This is the front half of the cover round a robot's foot and waist. Datum: floor and wheel axle.

- It runs from a bumper whose top is at 68 mm to a torso whose edge is at 663 mm, 178 mm to each side and 125 mm ahead.
- It meets the rear cover at the axle plane.
- Inside: a round plate of 285 mm radius up to 108 mm, and a deck at 250 mm reaching 210 mm sideways and 165 mm ahead, its corners rounded to 70 mm. The bumper's radius is 310 mm.
- A lidar 240 mm ahead scans at 161 mm height and needs some 240 degrees.
- Four screws at 122 mm height, in a strip behind the cover, must be reachable.
- On the centreline: a loudspeaker at 398 mm, a scanning pocket of 177 × 113 mm at 533 mm, a camera pane of 173 × 33 mm at 622 mm.
- Scuffs and cleaning; 150 a year.

A shell almost 600 mm wide and high, at 150 a year, points to vacuum forming: ABS with a 3 mm wall, white throughout, so scuffs show little. The foot is round at 298 mm radius, 12 mm inside the bumper, and from about 200 mm height the skin sweeps in past the deck to the torso's 178 mm. The shell comes off its former forward. The skin is trimmed 0.2 mm short of the axle plane, where the shape is widest, so nothing is undercut.

All openings are routed afterwards. A 16 mm slit at 161 mm runs round to about 12 degrees short of each side, which gives the lidar its 240 degrees. A 34 mm slot from 98 to 132 mm exposes the screws. Both stop before the edge, so the shell stays one piece. The speaker gets nine squares in a cross, 7 to 22 mm wide. Pocket and pane openings are under 1 mm larger than what fills them.

The model, in CadQuery:

```python
"""Skirt front."""

import math
import cadquery as cq

WALL = 3
DRAFT = 1.5  # on the flanks
FOOT_R = 298
ROUND = math.sqrt(0.5)
SKIRT_ROWS = (  # height, half width, depth, fullness
    (20, FOOT_R, FOOT_R, ROUND),
    (180, FOOT_R, FOOT_R, ROUND),
    (200, 297, 296, ROUND),
    (222, 290, 285, 0.709),
    (250, 272, 261, 0.716),
    (285, 248, 227, 0.732),
    (320, 228, 194, 0.754),
    (360, 210, 164, 0.782),
    (400, 198, 144, 0.816),
    (445, 188, 133, 0.848),
    (495, 182, 127, 0.875),
    (550, 179, 125, 0.893),
    (605, 178, 125, 0.9),
    (720, 178, 125, 0.9),
)
SKIRT_Z = (70, 660)
SLOT_R, SLOT_AIM = 6, 9
SLIT = (161, 16, -16)  # height of its middle, width, its ends from a radius SLOT_AIM ahead of the axle
BAND = (115, 34, 17)
SEAM = 0.4  # the skirt parts at its flanks
GRILLE_Z, GRILLE_R = 398, 2.2
GRILLE = [(0, 0, 22), *((k * r * i, k * r * (1 - i), s) for r, s in ((27, 13), (44, 7)) for i in (0, 1) for k in (1, -1))]
POCKET = (0, 533, 178, 114, 28)
WINDOW = (0, 622, 174, 34, 7)
BUMPER_R = 310
SIDES = (1, -1)  # left, right


def tan(degrees):
    return math.tan(math.radians(degrees))


def even(rows, step=20):
    """Rows at even heights, on curves that pass through the given ones and never overshoot them."""
    rates = [[(v - u) / (b[0] - a[0]) for u, v in zip(a, b)] for a, b in zip(rows, rows[1:])]
    slopes = [rates[0], *([2 * p * q / (p + q) if p * q > 0 else 0 for p, q in zip(a, b)] for a, b in zip(rates, rates[1:])), rates[-1]]
    out = []
    for z in range(rows[0][0], rows[-1][0] + 1, step):
        k = max(i for i in range(len(rows) - 1) if rows[i][0] <= z)
        h = rows[k + 1][0] - rows[k][0]
        t = (z - rows[k][0]) / h
        out.append([(1 + 2 * t) * (1 - t) ** 2 * a + t * (1 - t) ** 2 * h * p + t * t * (3 - 2 * t) * b + t * t * (t - 1) * h * q for a, b, p, q in zip(rows[k], rows[k + 1], slopes[k], slopes[k + 1])])
    return out


def girth(z, half, depth, full, run=20, spans=14):
    """Points at even steps round the front half of the body: two conics, which run on straight past the axle."""
    weight, lean = (2 * full - 1) / (2 - 2 * full), tan(DRAFT) * min(1, 10 * (full - ROUND))
    a, b, c = cq.Vector(0, -depth, z), cq.Vector(half - depth * lean, -depth, z), cq.Vector(half, 0, z)
    fine = [(a * (1 - t) ** 2 + b * (2 * weight * t * (1 - t)) + c * (t * t)) * (1 / (1 + 2 * (weight - 1) * t * (1 - t))) for t in (k / 120 for k in range(121))]
    fine.append(cq.Vector(half + run * tan(DRAFT), run, z))
    way = [0]
    for p, q in zip(fine, fine[1:]):
        way.append(way[-1] + (q - p).Length)
    right = []
    for k in range(1, spans):
        s = way[-1] * k / spans
        i = max(j for j, w in enumerate(way) if w <= s)
        right.append(fine[i] + (fine[i + 1] - fine[i]) * ((s - way[i]) / (way[i + 1] - way[i])))
    right.append(fine[-1])
    return [*(cq.Vector(-p.x, p.y, p.z) for p in right[::-1]), a, *right]


def hull(wall=0.0):
    """The solid under the front skirt; with a wall, the room inside it."""
    net = [girth(*row) for row in even(SKIRT_ROWS)]

    def along(points, k):
        return points[min(k + 1, len(points) - 1)] - points[max(k - 1, 0)]

    sections = []
    for i, ring in enumerate(net):
        normals = [along(ring, k).cross(along([r[k] for r in net], i)).normalized() for k in range(len(ring))]
        points = [p - cq.Vector(n.x, n.y, 0) * (wall / (n.x**2 + n.y**2)) for p, n in zip(ring, normals)]
        curve = cq.Edge.makeSpline(points, parameters=list(range(len(points))))
        sections.append(cq.Wire.assembleEdges([curve, cq.Edge.makeLine(points[-1], points[0])]))
    return cq.Solid.makeLoft(sections)


front = (
    cq.Workplane("XY")
    .box(700, 400 - SEAM / 2, SKIRT_Z[1] - SKIRT_Z[0], centered=(True, False, False))
    .translate((0, -400, SKIRT_Z[0]))
)
shell = cq.Workplane(obj=hull()).intersect(front).cut(cq.Workplane(obj=hull(WALL)))

for x, z, width, height, radius in (POCKET, WINDOW, *((x, GRILLE_Z + z, s, s, GRILLE_R) for x, z, s in GRILLE)):
    opening = (
        cq.Workplane("XZ")
        .center(x, z)
        .rect(width, height)
        .extrude(FOOT_R)
        .edges("|Y")
        .fillet(radius)
    )
    shell = shell.cut(opening)

for s in SIDES:
    for z, width, end in (SLIT, BAND):
        slot = (
            cq.Workplane("YZ")
            .center(end - FOOT_R, z)
            .rect(2 * FOOT_R, width)
            .extrude(s * BUMPER_R)
            .edges("|X")
            .fillet(SLOT_R)
            .rotate((0, 0, 0), (0, 0, 1), -s * SLOT_AIM)
        )
        shell = shell.cut(slot)

result = shell
```
